- Closes an empty low-profile card slot at the rear of a server while letting air out. The buyer removes it to fit a card.
- It takes the place of a card's bracket: 79.2 x 18.42 mm against the inner face of the frame's wall, with a flange turned rearward.
- Datum: the corner where the frame's wall and side flange meet. This corner has an outer radius of 2 mm.
- Frame window: 65 x 13 mm, from 5.5 to 70.5 mm along the wall, at mid-height.
- Frame thread: M3 in the side flange, 7 mm rearward of the wall's inner face, at mid-height.
- No load beyond handling; warm exhaust air.
- 4,000 a year

Since a card's bracket sets the outline, only sheet, vents and bend are left to choose. I take 0.8 mm galvanised steel, turret punched and bent once.

- **Bend:** 2 mm inside radius, so the cover lies snugly round the frame's corner.
- **Flange:** 13 mm long, with a 3.4 mm hole for one M3 screw. One screw frees the cover.
- **Vents:** 63 hexagons in 18 staggered columns over the frame's window. Each is 2.9 mm across flats, about 470 mm² together. The outermost rows lie partly behind the window's edge.
- **Webs:** a little over 1 mm, more than the sheet's thickness, so the punch leaves them flat.

A single hexagonal punch makes the whole field.

The part in FreeCAD (millimetres):

```python
"""Slot cover. Low-profile PCIe bracket, 79.2 x 18.42.

The origin is the server's: the frame's corner lies at x = 82, y = -398, mid-height is z = 72, and rearward is -y.
"""

import math

import FreeCAD as App
import Part
from FreeCAD import Vector

T = 1  # the frame's sheet, and its inside bend radius
BEND = 2 * T
END = 400
SCREW_HOLE = 3.4
FRAME_W = 82
COVER_Z = 72
COVER_T = 0.8

x, y = FRAME_W + COVER_T, BEND - END + COVER_T
outer = BEND + COVER_T

z = COVER_Z - 9.21
bend_centre = Vector(x - outer, y - outer, z)
diagonal = Vector(math.sqrt(0.5), math.sqrt(0.5), 0)

p1 = Vector(x, y - 13, z)
p2 = Vector(x, y - outer, z)
p3 = Vector(x - outer, y, z)
p4 = Vector(x - 80, y, z)
p5 = Vector(x - 80, y - COVER_T, z)
p6 = Vector(x - outer, y - COVER_T, z)
p7 = Vector(x - COVER_T, y - outer, z)
p8 = Vector(x - COVER_T, y - 13, z)

profile = Part.Wire([
    Part.LineSegment(p1, p2).toShape(),
    Part.Arc(p2, bend_centre + diagonal * outer, p3).toShape(),
    Part.LineSegment(p3, p4).toShape(),
    Part.LineSegment(p4, p5).toShape(),
    Part.LineSegment(p5, p6).toShape(),
    Part.Arc(p6, bend_centre + diagonal * BEND, p7).toShape(),
    Part.LineSegment(p7, p8).toShape(),
    Part.LineSegment(p8, p1).toShape(),
])
cover = Part.Face(profile).extrude(Vector(0, 0, 2 * 9.21))

vents = []
for i in range(18):
    for j in range(-1 - i % 2, 2):
        centre = Vector(14.5 + 3.5 * i, y, COVER_Z + 4 * j + 2 * (i % 2))
        corners = [
            centre + Vector(1.7 * math.cos(math.radians(60 * k)), 0, 1.7 * math.sin(math.radians(60 * k)))
            for k in range(6)
        ]
        hexagon = Part.Face(Part.makePolygon(corners + corners[:1]))
        vents.append(hexagon.extrude(Vector(0, -COVER_T, 0)))
cover = cover.cut(vents)

screw_hole = Part.makeCylinder(SCREW_HOLE / 2, 2 * 3, Vector(x - 3, -405, COVER_Z), Vector(1, 0, 0))
cover = cover.cut(screw_hole)

result = cover
Part.show(result)
```
